Across the control head of a walk-behind base runs an axle on which two thumb throttles turn, 40 degrees each way. It also holds the upper ends of two plastic hand loops. From the head's middle plane, the head's side walls end at 30 mm, the throttles lie from about 31 to 63 mm, and the loops' ends are fixed at 53 mm. The bores are 12.3 mm in head and loops, and 12.4 mm in the throttles. M3 x 20 screws reach the axle at 23.5 mm on both sides from above, and at 53 mm from the driver's side. A loop may bring 400 N, pressed down on its outer side, 124 mm from the middle plane; its lower end is held in the head too. Hands sweat on it. The yearly number is 30.

The bores call for a 12 mm axle, and bright bar in stainless 420 already has the diameter and surface for the throttles to turn on. It also resists sweat fairly well, without a coating that would wear off. The lathe only faces it to 124 mm and chamfers both ends 1 mm, so each end stops just short of the throttle's outer edge.

Four M3 threads go right through the bar, drilled in a jig. The pair at 23.5 mm fixes it in the head, and the pair at 53 mm, square to the first, fixes the loops. The loops therefore cannot slide inward and pinch a throttle.

The worst bending is at the head's wall and just inside it. All 400 N at 124 mm has a 94 mm lever to the wall: 37.6 Nm, or 222 MPa in the full 12 mm section, if the loop's lower end takes nothing. The threaded holes at 23.5 mm may see nearly as much bending, and they cut the section modulus from 170 to 103 mm³, so the stress there may reach about 360 MPa. Annealed 420 yields at about 345 MPa. The bar must therefore be ordered quenched and tempered, with a yield strength of at least 600 MPa.

CAD program (FreeCAD, mm):

```python
"""Cross bar, drawn along z from the head's middle plane; y is up, and x points to the driver."""

import FreeCAD as App
import Part
from FreeCAD import Vector

BAR_D = 12
BAR_HALF = 62
BAR_SCREW_Y = 23.5
GRIP_SCREW_Y = 53  # two more fix the grips on the bar, so that neither can press on a throttle
BAR_THREADS = [(s * y, out) for y, out in ((BAR_SCREW_Y, Vector(0, 1, 0)), (GRIP_SCREW_Y, Vector(1, 0, 0))) for s in (-1, 1)]  # along the cross bar, side of the screw's head

bar = Part.makeCylinder(BAR_D / 2, 2 * BAR_HALF, Vector(0, 0, -BAR_HALF))
bar = bar.makeChamfer(1, [e for e in bar.Edges if isinstance(e.Curve, Part.Circle)])

holes = [Part.makeCylinder(3 / 2, 2 * BAR_D, Vector(0, 0, z) - out * BAR_D, out) for z, out in BAR_THREADS]
bar = bar.cut(holes)

result = bar
Part.show(result)
```
